Forty a year of this door close service openings of a gas cabinet that is kept about 50 Pa below the room. From the lower corner on the hinge side, the opening is 365 mm wide and 1,787 mm high. On the latch side a mullion offers stop wings 14 mm wide, 18 mm behind the frame's face. A continuous weld-on hinge, 1,700 mm long, lets the door swing 178°. The quarter-turn latch has a body 20 mm square for 1.5 mm sheet and sits 335 mm across at mid-height. A foam strip 4 mm thick must seal the gap round the door. In the lower gap, 305 mm across and 13 mm behind the frame's face, an inductive safety sensor M8 stands 1.5 mm above the frame and must find the door's steel over it.

A tall, light door needs stiff edges, a place for the seal and something to stop it. One folded tray gives all three. It is DC01 sheet of 1.5 mm, which suits the latch, laser cut with four flanges and enamelled with its hinge leaf on.

The face is 359 × 1,781 mm, which leaves a 3 mm gap all round. The 4 mm foam on the flanges is squeezed there by a quarter. It lies from 4 to 8.5 mm behind the face, in front of the sensor, which sees the bare lower flange 1.5 mm above it. The flanges are 18 mm deep, so on the latch side the rim lands on the mullion's wings just as the face comes flush with the frame.

The bends have a 2 mm inside radius, and the flanges stop 3.75 mm short of the corners so that they fold without tearing. The latch's 20 mm square hole is the only one cut in the face, and the latch fills it. Left open, each corner notch would let air past the foam through about 14 mm², 56 mm² in all. So each is filled with polyurethane sealant, 3.75 mm square and 18 mm deep, after enamelling and before the foam goes on. The sealant is struck flush with the flanges and their rim, so that the foam lies flat round the corner and the door still lands on the wings. The door weighs about 8 kg, easy for the long hinge.

The part in build123d (millimetres):

```python
"""Narrow door, about the middle of its outer face: hinge side toward -x, latch side toward +x, height along y, outside toward +z."""

from build123d import *

BOX = 40
DECK_Z, CEILING_Z = 456, 2243  # bottom and top of the opening, above the floor
SKIN = 1.5
SHEET = 2
BAY = 915  # opening of the wide door beside this one
BAY_PITCH = BAY + BOX
PANE_H = CEILING_Z - DECK_Z
MULLION_D = 20
DOOR_GAP = 3
DOOR_DEPTH, DOOR_BEND = MULLION_D - SHEET, 2
DOOR_H = PANE_H - 2 * DOOR_GAP
LATCH_IN = 30
GAS_L = 1400
GAS_SPAN = GAS_L - 2 * BOX
NARROW_BAY = GAS_SPAN - BAY_PITCH
CUT = Mode.SUBTRACT


def both(half):
    return (-half, half)


def pads(w, h, zs, spots=((0, 0),), r=0, mode=Mode.ADD):
    """Rectangles about spots, extruded along z."""
    with BuildSketch(Plane.XY.offset(zs[0])) as outline:
        with Locations(*spots):
            RectangleRounded(w, h, r) if r else Rectangle(w, h)
    extrude(outline.sketch, zs[1] - zs[0], mode=mode)


def windows(w, h, zs, spots=((0, 0),), r=0):
    pads(w, h, zs, spots, r, CUT)


def folded(line, t, plane, span, inside=None):
    """Sheet whose one face follows line on plane, the metal to its left, bent at an inside radius of one thickness unless given."""
    inside = inside or t
    points = [Vector(p) for p in line]
    lefts = [(b - a).normalized().rotate(Axis.Z, 90) for a, b in zip(points, points[1:])]
    inner = [p + (m + n) * (t / (1 + m.dot(n))) for p, m, n in zip(points, [lefts[0], *lefts], [*lefts, lefts[-1]])]
    heels = [(p, q) if m.cross(n).Z > 0 else (q, p) for p, q, m, n in zip(points[1:], inner[1:], lefts, lefts[1:])]  # outside and inside of each bend
    with BuildSketch(plane.offset(span[0])) as section:
        Polygon(*points, *inner[::-1], align=None)
        for bends, radius in zip(zip(*heels), (inside + t, inside)):
            fillet([v for v in section.vertices() if any((Vector(v) - p).length < 0.01 for p in bends)], radius)
    extrude(section.sketch, span[1] - span[0], dir=plane.z_dir)


def tray(w, h, depth, t, inside=None):
    """A panel about the origin, its face on z = 0, with four flanges folded to -z and relieved corners."""
    relief = inside + t + 0.25 if inside else 2.5 * t
    for plane, across, along in ((Plane.XZ, w, h), (Plane.YZ, h, w)):
        folded([(across / 2, -depth), (across / 2, 0), (-across / 2, 0), (-across / 2, -depth)], t, plane, both(along / 2 - relief), inside)


def door_leaf(bay):
    tray(bay - 2 * DOOR_GAP, DOOR_H, DOOR_DEPTH, SKIN, DOOR_BEND)
    windows(20, 20, (-SKIN, 0), [(bay / 2 - LATCH_IN, 0)])


with BuildPart() as door:  # its corner notches are filled flush with sealant after enamelling
    door_leaf(NARROW_BAY)

result = door.part
```
